Carry a vehicle's main battery current between two neighbouring devices in a closed electronics box.
- Two level terminals, 50 mm apart, each a 14 mm post with an M6 thread.
- A further terminal, at another potential, stands in line 28 mm beyond one of them. Keep at least 10 mm of air to its post and to whatever is screwed to it.
- 48 V; 46 A continuous, 105 A peak (traction 42 and 100 A, steering 4 and 5 A).
- Vibration from rough roads; some condensation.
- Must come off with ordinary tools when a device is changed.
- Two per vehicle, 240 a year.

Over 50 mm a flat bar is shorter and stiffer than a cable with two lugs, and it cannot be connected to the wrong post.

I cut it from 3 mm copper, 16 mm wide. The narrowest section, beside a hole, is (16 − 6.6) × 3 = 28 mm². It carries 105 A at 3.7 A/mm² and 46 A at 1.6. The bar's resistance is about 0.018 mΩ, so it makes only 0.2 W at the peak.

The width covers the 14 mm posts fully, so the whole terminal face conducts. The ends are round and reach 8 mm past the hole centres. A like bar on the next terminal then still leaves 28 − 16 = 12 mm of air.

The holes are 6.6 mm for M6 screws and take up small errors in the devices' positions. Tin plating keeps the contact faces from oxidising in damp air. Cut edges are tumbled smooth first.

The part in CadQuery (millimetres):

```python
"""Busbar."""

import cadquery as cq

BUSBAR_PITCH, BUSBAR_W, BUSBAR_T = 50, 16, 3
CLEAR = {3: 3.4, 4: 4.5, 5: 5.5, 6: 6.6, 8: 9, 10: 11, 12: 13}

busbar = (
    cq.Workplane("XY")
    .center(BUSBAR_PITCH / 2, 0)
    .slot2D(BUSBAR_PITCH + BUSBAR_W, BUSBAR_W)
    .extrude(BUSBAR_T)
    .cut(
        cq.Workplane("XY")
        .pushPoints([(0, 0), (BUSBAR_PITCH, 0)])
        .circle(CLEAR[6] / 2)
        .extrude(BUSBAR_T)
    )
)

result = busbar
```
